The sole is the plate by which one welded steel foot of a router's gantry sits on its two guide blocks. From the rail's centreline (x, outward), the foot's middle (y) and the blocks' tops (z), the blocks are 48 x 84 mm, centred at y = ±135, with M6 threads on a 35 x 35 square; the foot's wall stands at x = -35 and its end plates at y = ±177; a drive's nose of diameter 64 stands at x = 93, with a flange of diameter 84 from z = 12 up; one M12 x 1 limit switch hangs on each foot, at x = 37, y = -140; a 4 mm oil tube comes down from above to each block, at x = 0, y = ±64; and M12 bolts above, at x = 0, y = 32 and 73, are tightened from below. It carries 1.8 kN down and 2.4 kN lengthwise, must let the gantry settle to the rails' span, and 240 are needed a year.

The seat must be flat after the foot is welded, so the sole is laser-cut from S235 with stock to spare and milled last. It ends up 10 mm thick over the blocks, 2 mm under the drive's flange, and stops at x = 55, 6 mm short of the nose.

Milling leaves a shoulder 2 mm deep along the inner edge, 0.25 mm off the blocks. It guides the foot on but lets it shift to the rails' span. After that, friction holds: eight M6 screws at about 9 kN each and a coefficient of 0.15 resist 10.8 kN, against 2.4.

Two slots 28 mm wide and 69 mm long lie between the blocks. Each passes the oil tube of one block, and one of them also a socket spanner to the M12 bolts. As they are alike, the plate fits either side of the machine after half a turn; the two M12 x 1 switch threads, of which each foot uses one, serve the same end.

CAD program (build123d, mm):

```python
"""Sole. The blocks' seat and its shoulder are milled after welding."""

import itertools
import math
from typing import NamedTuple
from build123d import *

DOWN = (0, 0, -1)
HANGING = (Align.CENTER, Align.CENTER, Align.MAX)
PITCH = {4: 0.7, 5: 0.8, 6: 1, 8: 1.25, 10: 1.5, 12: 1.75, 20: 2.5}
CLEARANCE = {4: 4.5, 5: 5.5, 6: 6.6, 8: 9, 10: 11, 12: 13.5}
COUNTERBORE = {5: 10, 6: 11, 8: 15}
DRILL_POINT = 140


def both(offset, middle=0):
    return middle - offset, middle + offset


def grid(*axes):
    return list(itertools.product(*(a if isinstance(a, (list, tuple)) else [a] for a in axes)))


class Holes(NamedTuple):
    """Like holes: their mouths, the way in, and how they are finished (drill, tap, ream or bore)."""
    at: list
    along: tuple
    d: float
    depth: float
    finish: str = "drill"
    blind: bool = False
    sunk: float = 0  # depth of the counterbore
    sunk_d: float = 0
    pitch: float = 0

    @property
    def drill(self):
        return {"tap": round((self.d - self.pitch) * 10 + 0.01) / 10, "ream": self.d - 0.2}.get(self.finish, self.d)

    @property
    def drill_depth(self):
        return self.depth + (max(3 * self.pitch, 2) if self.blind else 0)


def clear(size, at, along, depth, sunk=0):
    return Holes(at, along, CLEARANCE[size], depth, sunk=sunk, sunk_d=COUNTERBORE[size] if sunk else 0)


def tapped(size, at, along, depth, blind=False, pitch=None):
    return Holes(at, along, size, depth, "tap", blind, pitch=pitch or PITCH[size])


class Guide(NamedTuple):
    """A profile rail and its block, to the HGH catalogue."""
    width: float
    rail_height: float
    height: float
    block_width: float
    block_length: float
    block_holes: tuple
    screw: int
    sunk: float
    thread_depth: float
    oil_port: float  # over the rail's base


HGH25 = Guide(23, 22, 40, 48, 84, (35, 35), 6, 9, 8, 30)
Y_RAIL_X = 845
Y_BLOCK_Y = both(135)
SWITCH_D = 12
Y_SWITCH_AT = (882, 140)
SADDLE_HALF = 185
SADDLE_END_T = 8
SADDLE_BAY = SADDLE_HALF - SADDLE_END_T
SOLE_X = (-35, 55)
SOLE_T = 10
SOLE_SHOULDER = 2  # what the cutter leaves beside the blocks
SOLE_PLAY = 0.25  # between shoulder and blocks, so that the gantry takes up the rails' span before its screws are tightened
SOLE_SHOULDER_X = -HGH25.block_width / 2 - SOLE_PLAY
BEAM_BOLT_Y = (32, 73)


def block(xs, ys, zs, mode=Mode.ADD):
    with Locations((sum(xs) / 2, sum(ys) / 2, sum(zs) / 2)):
        Box(abs(xs[1] - xs[0]), abs(ys[1] - ys[0]), abs(zs[1] - zs[0]), mode=mode)


def mouth(point, along):
    return Location(Plane(origin=point, z_dir=-Vector(along)))


def cut_holes(*patterns):
    for holes in patterns:
        with Locations(*(mouth(p, holes.along) for p in holes.at)):
            Cylinder(holes.d / 2, holes.depth, align=HANGING, mode=Mode.SUBTRACT)
            if holes.sunk:
                Cylinder(holes.sunk_d / 2, holes.sunk, align=HANGING, mode=Mode.SUBTRACT)
            if holes.blind:
                Cylinder(holes.drill / 2, holes.drill_depth, align=HANGING, mode=Mode.SUBTRACT)
                with Locations((0, 0, -holes.drill_depth)):
                    Cone(0, holes.drill / 2, holes.drill / 2 / math.tan(math.radians(DRILL_POINT / 2)), align=HANGING, mode=Mode.SUBTRACT)


def block_holes(guide):
    return tapped(guide.screw, grid(both(guide.block_holes[0] / 2), both(guide.block_holes[1] / 2), guide.height), DOWN, guide.thread_depth)


SOLE_HOLES = clear(6, [(dx, y + dy, SOLE_T) for y in Y_BLOCK_Y for dy, dx, _ in block_holes(HGH25).at], DOWN, SOLE_T)
BEAM_DOWEL_Y, SOLE_ACCESS = sum(BEAM_BOLT_Y) / 2, 28  # slots pass the socket spanner, and the blocks' oil tubes
SOLE_SWITCH_HOLES = tapped(SWITCH_D, grid(Y_SWITCH_AT[0] - Y_RAIL_X, both(Y_SWITCH_AT[1]), SOLE_T), DOWN, SOLE_T, pitch=1)  # one for each hand

with BuildPart() as sole:
    block(SOLE_X, both(SADDLE_BAY), (0, SOLE_T))
    block((SOLE_X[0], SOLE_SHOULDER_X), both(SADDLE_BAY), (-SOLE_SHOULDER, 0))
    with BuildSketch():
        with Locations(*grid(0, both(BEAM_DOWEL_Y))):
            SlotCenterToCenter(BEAM_BOLT_Y[1] - BEAM_BOLT_Y[0], SOLE_ACCESS, rotation=90)
    extrude(amount=SOLE_T, mode=Mode.SUBTRACT)
    cut_holes(SOLE_HOLES, SOLE_SWITCH_HOLES)

result = sole.part
```
